The upper cover of a laser cutter is a light-tight shell with no visible seams. This is its left wall. Datum: the cover's front face (y = 0, going back) and its lower edge (z = 0, going up).

- Front and roof are welded into one skin of 1.5 mm sheet, over a shoulder of 140 mm outer radius. It reaches out to this wall's outer face and covers its edge. The roof's outside is at z = 489.
- The back skin fits against this wall's inner face, flush with y = 1,300.
- Inside, 30 mm square rails run along the bottom and under the roof.
- A removable hatch, 746 x 314 mm, sits flush in the wall, centred at y = 800, z = 222, with an even 2 mm gap. Its seat is a frame welded behind.
- A person may lean on it with 100 N.
- Joints are welded, ground and painted. 100 a year.

All joints are to vanish under paint, so the wall is flat DC01 sheet of 1.5 mm, the same thickness as the skins it meets. Equal sheets weld without one burning away first, and DC01 grinds and paints well.

It is one laser-cut blank with no folds. The front and top edges stop 1.5 mm short of the outside, under the front skin and roof, and the shoulder is cut to 138.5 mm radius to match. The rear edge runs right to y = 1,300 and covers the end of the back skin. Each seam is then an outside corner that a grinder can reach.

The hatch opening is 750 x 318 mm, the hatch plus 2 mm all round, with 3 mm corners. Cutting it in the same set-up as the outline keeps the gap even. The rails and the hatch's seat frame stiffen the sheet against a leaning hand, so it needs no ribs of its own.

CAD program (FreeCAD, mm):

```python
"""Left side.

y runs as in the brief, but z = 0 is the roof's outside, so the lower edge lies at z = -489; x = 0 is the outer face.
SEAM_Z, ROOF_Z and the 893 in HATCH are heights above the floor.
"""

import math

import FreeCAD as App
import Part
from FreeCAD import Vector

DEPTH = 1300
SEAM_Z = 670
ROOF_Z = 1160
SHOULDER_R = 140
SKIN = 1.5
GAP = 2
HATCH = (800, 893, 750, 318)


def block(x0, x1, y0, y1, z0, z1, r=0, along=Vector(0, 0, 1)):
    """A box between limits; r rounds its edges along one axis."""
    box = Part.makeBox(abs(x1 - x0), abs(y1 - y0), abs(z1 - z0), Vector(min(x0, x1), min(y0, y1), min(z0, z1)))
    if not r:
        return box
    edges = [e for e in box.Edges if abs(e.tangentAt(e.FirstParameter).dot(along)) > 0.99]
    return box.makeFillet(r, edges)


def shoulder_outline(z0, y1, inset=SKIN):
    """The side view of what lies under the shoulder."""
    r = SHOULDER_R - inset
    bottom = z0 - ROOF_Z
    start = Vector(0, inset, -SHOULDER_R)
    middle = Vector(0, SHOULDER_R - r * math.sqrt(0.5), -SHOULDER_R + r * math.sqrt(0.5))
    end = Vector(0, SHOULDER_R, -inset)
    shoulder = Part.Arc(start, middle, end).toShape()
    sides = Part.makePolygon([end, Vector(0, y1, -inset), Vector(0, y1, bottom), Vector(0, inset, bottom), start])
    return Part.Face(Part.Wire([shoulder] + sides.Edges))


UPPER_Z = SEAM_Z + GAP / 2


def upper_side():
    side = shoulder_outline(UPPER_Z, DEPTH).extrude(Vector(SKIN, 0, 0))
    y, z, w, h = HATCH
    return side.cut(
        block(0, SKIN, y - w / 2, y + w / 2, z - h / 2 - ROOF_Z, z + h / 2 - ROOF_Z, 3, Vector(1, 0, 0))
    )


result = upper_side()
Part.show(result)
```
